This rib closes the centre wing of a 25 kg survey drone where boom and outer wing attach; 80 are needed a year. From the wing joiner's axis, with y aft and z up, it meets a bonded 25 mm sleeve at the origin, an 8 mm incidence pin at (98, −5), M5 boom screws at (−23, −5) and (110, −5), and a latch block behind the rear screw, itself held by an M4 screw at (88.5, −5). Two 2 mm spars end on it with their front faces at y = −19 and 121, two 5 mm power leads and three thinner cables pass side by side at (42, 0) and a 12 × 8 mm plug at (76, −3), and the skins it joins run from y = −119 to 201, about 39 mm apart at the joiner. In a pull-up the sleeve pushes up with 930 N, one rotor can load the front screw with 714 N, and foam must be poured into the wing through the rib.

Boom and outer wing both hang on this plate, and the front boom screw needs a thread in it. Laminate would wear at that thread, so I use 4 mm 7075-T6, which gives the M5 five turns. The sleeve bears on it with 930 / (25 × 4) = 9 MPa.

The outline follows the skins with a 0.05 mm bond line. The 25.2 mm sleeve hole leaves only about 2 mm of metal below it, another reason for metal. A laser cuts the profile; the pin hole is then reamed and the screw holes are drilled or tapped. The rear boom screw passes clear through a 5.5 mm hole, because the latch block holds its thread.

The spar slots are 3 mm wide for 2 mm tabs: each tab lies against one side and epoxy fills the rest. Behind the rear spar, 3 mm of metal parts the tab's slot from the 26 × 7 mm lightening slot. With the lightening slot 5 mm further forward, it would break 1.8 mm into the tab's slot and take away about 6 mm of its 8.2 mm rear edge, so the epoxy would have little to hold there. Foam enters through a 66 × 24 mm slot near the front. Anodising prepares the faces for bonding.

The model, in build123d:

```python
"""End rib. x runs aft and y up, from the aircraft's own origin; the joiner's axis, from which the brief counts, lies at (62, 48)."""

import math
from build123d import *

BOOM_X = 565
GLUE = 0.05
PLAY = 0.2
WIDE_SLOT = 3  # the narrowest slot in a 4 thick plate; the tab lies against one side, and epoxy fills the rest
NOSE_Y, LENS_Z, NOSE_RISE = -813, -14.5, 2  # round the nose the skins part in a plane that rises aft


def parting(y):
    return LENS_Z + (y - NOSE_Y) * math.tan(math.radians(NOSE_RISE))


FOREBODY = [(0, -820, 505, 9, 90.5, 47.5, -0.9, -0.8), (19, -803, 498, 9, 89.5, 48, -0.9, -0.8), (38, -750, 470, 8, 87, 48.5, -0.9, -0.75),
            (57, -672, 425, 6, 83, 49, -0.9, -0.65), (76, -572, 380, 1, 74, 49, -0.85, -0.5), (94, -455, 345, -4, 60.5, 43.5, -0.75, -0.3),
            (112, -335, 320, -8, 48, 33, -0.55, 0.3), (134, -228, 302, -11, 42, 23, -0.3, 2)]  # without the leading z
CENTRE = [*((*r[:3], parting(r[1]), *r[3:]) for r in FOREBODY), (165, -160, 291, 8, -13, 40.5, 16.5, -0.1, 6),
          (207, -126, 285, 12, -11, 40, 13.5, 0, 13), (258, -110, 280, 18, -5, 38.5, 12, 0, 18), (316, -98, 277, 24.5, 2, 37, 11.5, 0, 20),
          (378, -87, 273, 31.5, 9, 35.5, 11, 0, 20), (436, -77, 270, 38.5, 16, 34, 10.5, 0, 20), (486, -69, 267, 45, 24, 32.5, 10, 0, 20),
          (528, -62, 265, 47, 29.5, 31.5, 10, 0, 20), (BOOM_X, -57, 263, 47.5, 30.5, 31, 10, 0, 20)]
BODY = [(-r[0], *r[1:]) for r in CENTRE[:0:-1]] + CENTRE
MAIN_SPAR = (43, 2)
REAR_SPAR = (183, 2)
END_RIB = (BOOM_X - 10.4, 4)
JOINER = (62, 48)
SLEEVE_D = 25
PIN = (160, 43)
PIN_D = 8
BOOM_SCREWS, LATCH_SCREW = [(39, PIN[1]), (172, PIN[1])], (150.5, PIN[1])  # two M5 screws hold each boom to the end rib, with or without the outer wing
BOOM_PLUG = (104, 48)
WING_PLUG = (138, 45)
SUB = Mode.SUBTRACT


def fair(rows, u):
    """The row at u on the fair curve that the rows steer; it starts and ends in the first and the last."""
    k = min(int(u), len(rows) - 2)
    t, b, c = u - k, rows[k], rows[k + 1]
    a = rows[k - 1] if k else [2 * p - q for p, q in zip(b, c)]
    d = rows[k + 2] if k + 2 < len(rows) else [2 * q - p for p, q in zip(b, c)]
    weights = ((1 - t) ** 3, 3 * t**3 - 6 * t * t + 4, 3 * (1 - t) ** 3 - 6 * (1 - t) ** 2 + 4, t**3)
    return [sum(w * v for w, v in zip(weights, column)) / 6 for column in zip(a, b, c, d)]


def foil(s, blunt):
    """Height of one side of an aerofoil at the share s of its chord, 1 at its crest."""
    def height(v):
        return math.sqrt(v / (1 + blunt * v)) * (1 - v)
    return height(min(max(s, 0), 1)) / height(2 / (3 + math.sqrt(9 + 8 * blunt)))


def solve(rising, value, low, high):
    for _ in range(40):
        middle = (low + high) / 2
        low, high = (middle, high) if rising(middle) < value else (low, middle)
    return low


def mould(rows, u, v, side):
    """A point on the inner face of the upper (1) or lower (-1) skin; v runs from the leading to the trailing edge."""
    x, y0, y1, z0, z1, rise, depth, above, below = fair(rows, u)
    s = v * v * (1.6 - 0.6 * v)
    return Vector(x, y0 + s * (y1 - y0), z0 + s * (z1 - z0) + (rise * foil(s, above) if side > 0 else -depth * foil(s, below)))


def under(rows, x, y):
    """u and v of the skin over or under a point of the plan."""
    u = solve(lambda k: fair(rows, k)[0], x, 0, len(rows) - 1)
    y0, y1 = fair(rows, u)[1:3]
    return u, solve(lambda v: v * v * (1.6 - 0.6 * v), (y - y0) / (y1 - y0), 0, 1)


def roof(rows, x, y, side):
    return mould(rows, *under(rows, x, y), side).Z


def middle(rows, x, y):
    return (roof(rows, x, y, 1) + roof(rows, x, y, -1)) / 2


def closed(*runs):
    """An outline through curves and corner points, with straight lines between them."""
    ends = [(r[0] @ 0, r[-1] @ 1) if isinstance(r, list) else (Vector(r), Vector(r)) for r in runs]
    edges = []
    for run, (_, a), (b, _) in zip(runs, ends, ends[1:] + ends[:1]):
        edges += (run if isinstance(run, list) else []) + ([Edge.make_line(a, b)] if (b - a).length > 1e-6 else [])
    return Wire(edges)


def fitted(height, stations):
    """The outline of a plate that is bonded between two skins."""
    def edge(side):
        return [Edge.make_spline([(a, height(a, side) - side * GLUE * math.hypot(1, (height(a + 0.1, side) - height(a - 0.1, side)) / 0.2)) for a in stations[::side]])]
    return Face(closed(edge(1), edge(-1)))


def spread(a, b, n):
    """Stations from a to b that lie closer at the ends."""
    return [a + (b - a) * (0.3 * k / n + 0.35 * (1 - math.cos(math.pi * k / n))) for k in range(n + 1)]


def rib_face(rows, plate, y0, y1):
    return fitted(lambda y, side: side * min(side * roof(rows, x, y, side) for x in (plate[0], sum(plate))), spread(y0, y1, 24))


def mid(plate):
    return plate[0] + plate[1] / 2


def tab_slot(height, tab):
    """A slot for a tab that lies against its side at the origin, and spans x."""
    with BuildSketch() as slot:
        with Locations((0, -PLAY / 2)):
            Rectangle(tab + PLAY, height, align=(Align.CENTER, Align.MIN))
    return slot.sketch


RIB_TAB = 8
PLUG_FACE = (12, 8)

with BuildPart() as rib:
    with BuildSketch():
        add(rib_face(BODY, END_RIB, -54, 238))
        for spar in (MAIN_SPAR, REAR_SPAR):
            with Locations((spar[0], middle(BODY, mid(END_RIB), mid(spar)))):
                add(tab_slot(WIDE_SLOT, RIB_TAB), rotation=-90, mode=SUB)
        with Locations(JOINER):
            Circle((SLEEVE_D + PLAY) / 2, mode=SUB)
        with Locations(PIN):
            Circle(PIN_D / 2, mode=SUB)
        for centre, d in zip((*BOOM_SCREWS, LATCH_SCREW), (5, 5.5, 4)):  # M5, clear, M4
            with Locations(centre):
                Circle(d / 2, mode=SUB)
        with Locations(BOOM_PLUG):
            SlotOverall(30, 9, mode=SUB)
        with Locations(WING_PLUG):
            Rectangle(PLUG_FACE[0] + PLAY, PLUG_FACE[1] + PLAY, mode=SUB)
        with Locations((-3, 54)):
            SlotOverall(66, 24, mode=SUB)  # the foam is poured in here
        with Locations((202, middle(BODY, mid(END_RIB), 202))):  # leaves 3 of metal behind the rear spar's slot
            SlotOverall(26, 7, rotation=-7, mode=SUB)
    extrude(amount=END_RIB[1] / 2, both=True)

result = rib.part
```
